In a toy robot's backpack a soft lithium polymer pouch cell, 35 x 25 x 8 mm and 13 g, has to be held and cushioned against drops, and this piece lies between it and the wall. The wall carries four ribs, 1.2 mm thick and 21 mm long, at 2.8 and 8.4 mm either side of the cell's centre line, and two steel screw heads, 4.4 mm across, 13.5 mm either side of that line and 6.5 mm below the cell's centre, whose tops lie 0.3 mm below the ribs' crests. Posts on the lid stop the cell's far face 10.8 mm from the crests, the cell may swell by a tenth of its thickness, and 100,000 are needed a year.

The cell must not touch steel or a hard edge, and it needs room to grow. Foam with adhesive on both faces does this with one flat piece: it sticks to the ribs and to the cell, so the cell needs no strap.

It is 2 mm thick. With the 8 mm cell that leaves 10.8 - 2 - 8 = 0.8 mm to the posts, the tenth that the cell may swell. At 34 x 23 mm it stays inside the cell's outline by 0.5 mm at the sides and 1 mm at top and bottom, and it covers both screw heads.

A steel-rule die cuts it from sheet in one stroke. The corners have a radius of 1.5 mm, which the rule can be bent to and which peel less easily than sharp ones.

CAD program (CadQuery, mm):

```python
"""Cell pad."""

import cadquery as cq

CELL_PAD = (34, 23, 2)

size = CELL_PAD

result = (
    cq.Workplane("XY")
    .box(*size, centered=(True, True, False))
    .edges("|Z")
    .fillet(min(1.5, size[1] / 4))
)
```
